- Shelf in an air shower's side cabinet, between the blower bay below and the filter's pressure space above. 600 a year.
- Datum: x = 0 at the chamber wall, y = 0 at mid-depth.
- Walls to weld to: face frame at x = 5.2, outer wall at x = 348.8, end walls at y = ±498.8.
- At both front corners the cabinet steps in for a door frame. Keep out of x < 38.2 where |y| > 436.8; the folds there have a 3 mm inside radius.
- The blower's outlet, 90 (x) x 84 (y), presses a sponge gasket against the underside, centred on x = 286, y = 0.
- With the filter out, a hand can reach down toward the wheel, which is more than 120 mm below. ISO 13857 applies.
- Two cables pass at x = 120 and 280, y = 370, in grommets for 20 mm holes.
- Pressure across the shelf: about 0.8 kPa, indoors.

The shelf has to close off the cabinet's whole plan, pass the blower's air and stop a hand. I fold it from 1.2 mm DC01, laser cut, and powder coat it with the welded cabinet.

Flanges 15 mm high along the face frame, outer wall and both ends take the spot welds and stiffen the sheet. The front corners are notched to x = 41.2 and y = ±433.8, which stays 3 mm off the stepped walls and clears their bend radii. Sealant closes these gaps after coating.

The blower's air passes through one open 90 x 84 hole, which needs a separate guard. Eight slots in the shelf itself, 10 x 84, with 1.5 mm webs between, would save that piece and keep about 88% of the outlet's area. But such webs are too weak to stop a hand. A finger's 50 N at the middle of one gives 50 x 84 / 8 = 525 N mm, which is about 1460 MPa on its 1.5 x 1.2 mm section; DC01 yields at 280 MPa at most, so the web would bend and the slots open.

So I ask the cabinet's designer for a guard of 3 mm S235 plate, 110 (x) x 114 (y), centred over the hole and spot-welded on top of the shelf along both y ends, before coating. It has seven slots, 10 x 84, with 3 mm webs. The same push stresses these to about 120 MPa, where S235 yields at 235, and 78% of the outlet's area stays open. For 10 mm slots the standard asks 80 mm to the wheel, and there is more than 120. The hole alone stops no hand, so the shelf mustn't go into a cabinet without its guard.

Two 20 mm holes take the grommets.

CAD program (CadQuery, mm):

```python
"""Blower deck."""

import cadquery as cq

SHEET = 1.2  # cabinets, base, roof and wall panels
FOAM_GAP = 2.8  # the wall panels' 4 mm sponge gasket, squeezed by 30%
RIM = 15  # spot-weld flanges
UPRIGHT_R = 3  # inside the cabinets' full-height folds
GROMMET_HOLE = 20
WIDTH = 1500
DEPTH = 1000
CHAMBER = 800  # wall to wall
FRAME_W = 868
FRAME_DEEP = 76
FRAME_PROUD = 15
JOINT = 1
SIDE_GAP = 3
DOOR_Y = DEPTH / 2 + FRAME_PROUD  # outer face of frame and leaf
NOTCH_X, NOTCH_Y = FRAME_W / 2 + SIDE_GAP, DOOR_Y - FRAME_DEEP - JOINT  # the frames' rebate in base and cabinets
CABINET_W = (WIDTH - CHAMBER) / 2
FACE_X = SHEET + FOAM_GAP  # face frame behind the wall panels
REBATE_X = NOTCH_X - CHAMBER / 2
INNER_X0, INNER_X1 = FACE_X + SHEET, CABINET_W - SHEET
SIGNAL_X, MOTOR_CABLE_X, CHASE_Y = 120, 280, 370  # cables drop beside the plenum
CHASE_CABLES = [(SIGNAL_X, CHASE_Y), (MOTOR_CABLE_X, CHASE_Y)]
SCROLL_W = 84
SCROLL = (157, 146, 135, 124)  # axis to the wrap: outlet side, bottom, far side, top
TONGUE_X = 67
OUTLET_X, OUTLET_L = (SCROLL[0] + TONGUE_X) / 2, SCROLL[0] - TONGUE_X
OUTLET_R = 1.5  # in the hole's corners
BLOWER_X = 174


def flange(origin, outward, along, length, h=RIM, t=SHEET):
    """A flange folded up from the flat, with its bend. The origin is on the outer face, at the end it runs from."""
    return (
        cq.Workplane(cq.Plane(origin=origin, xDir=outward, normal=along))
        .moveTo(-3 * t, 0)
        .lineTo(-2 * t, 0)
        .tangentArcPoint((0, 2 * t), relative=False)
        .lineTo(0, h)
        .lineTo(-t, h)
        .lineTo(-t, 2 * t)
        .tangentArcPoint((-2 * t, t), relative=False)
        .lineTo(-3 * t, t)
        .close()
        .extrude(length)
    )


def deck():
    """A shelf that fills the cabinet's plan, notched round the door rebates."""
    # Its laps and corners are caulked with silicone after coating; the beads aren't drawn
    x, y, end = REBATE_X + SHEET + UPRIGHT_R, NOTCH_Y - SHEET - UPRIGHT_R, DEPTH / 2 - SHEET
    bend = 2 * SHEET
    x0, x1, y1 = INNER_X0 + bend, INNER_X1 - bend, end - bend  # edges of the flat, where the bends start
    outline = [(x0, -y), (x, -y), (x, -y1), (x1, -y1), (x1, y1), (x, y1), (x, y), (x0, y)]
    return (
        cq.Workplane("XY")
        .polyline(outline)
        .close()
        .extrude(SHEET)
        .union(flange((x1, -end, 0), (0, -1, 0), (-1, 0, 0), x1 - x))
        .union(flange((INNER_X1, y1, 0), (1, 0, 0), (0, -1, 0), 2 * y1))
        .union(flange((x, end, 0), (0, 1, 0), (1, 0, 0), x1 - x))
        .union(flange((INNER_X0, -y, 0), (-1, 0, 0), (0, 1, 0), 2 * y))
    )


# a separate guard of 3 mm plate, spot-welded on top, keeps hands out of the blower while the filter is out
outlet = (
    cq.Workplane("XY", origin=(BLOWER_X + OUTLET_X, 0, 0))
    .rect(OUTLET_L, SCROLL_W)
    .extrude(SHEET)
    .edges("|Z")
    .fillet(OUTLET_R)
)
grommets = cq.Workplane("XY").pushPoints(CHASE_CABLES).circle(GROMMET_HOLE / 2).extrude(SHEET)

result = deck().cut(outlet).cut(grommets)
```
